A radio antenna stands on the metal roof of a cleanroom robot and needs a cover that can be wiped.

- The antenna is a puck 46 mm across and 24 mm high. Its axis is the datum.
- The roof has two 4.5 mm holes, 55 mm either side of that axis, for M4 screws from below. They reach about 5 mm above the roof.
- Across the line of those holes, a camera stands 37 mm away on one side and the arm's foot 36 mm away on the other.
- The arm's shoulder sweeps 73 mm above the roof.
- The radio signal must pass.
- No screws or sharp edges may show.
- 100 a year.

Metal would shut the signal in, so the cover is plastic. At a hundred a year a mould would pay back slowly, and PA12 printed from powder needs none and gives a tough, even wall. Its surface is slightly rough, so wiping it clean must be tested.

The cover is 160 × 62 mm. That leaves 5 to 6 mm to the camera and the foot, enough for a cloth. At 50 mm high it passes 23 mm under the shoulder. The walls are 2.5 mm, the upright corners have a 16 mm radius and the top edge 12 mm, so a cloth meets no sharp edge.

Two round bosses, 11 mm across, stand over the roof's holes and run up into the top, which they also support. Each has a 5.6 mm hole, 9 mm deep, for a heat-set M4 insert, because a thread cut straight into nylon wears when the cover is taken off for service. The usual heat-set M4 insert needs 5.6 mm. A 5 mm hole would be 0.6 mm too tight: the insert would not start straight, and would overstress the boss. The wider hole still leaves 2.7 mm of boss round each.

The model, in CadQuery:

```python
"""Junction cover."""

import cadquery as cq

CAP_WALL = 2.5
JUNCTION = (160, 62, 50)

length, depth, height = JUNCTION
junction_screws = [(x, 0) for x in (-55, 55)]

cover = (
    cq.Workplane("XY")
    .box(length, depth, height, centered=(True, True, False))
    .edges("|Z")
    .fillet(16)
    .faces(">Z")
    .edges()
    .fillet(12)
)

room = (
    cq.Workplane("XY")
    .box(length - 2 * CAP_WALL, depth - 2 * CAP_WALL, height - CAP_WALL, centered=(True, True, False))
    .edges("|Z")
    .fillet(16 - CAP_WALL)
    .faces(">Z")
    .edges()
    .fillet(12 - CAP_WALL)
)

posts = cq.Workplane("XY").pushPoints(junction_screws).circle(5.5).extrude(height - 1)
bores = cq.Workplane("XY").pushPoints(junction_screws).circle(5.6 / 2).extrude(9)  # for heat-set M4 inserts

result = cover.cut(room).union(posts).cut(bores)
```
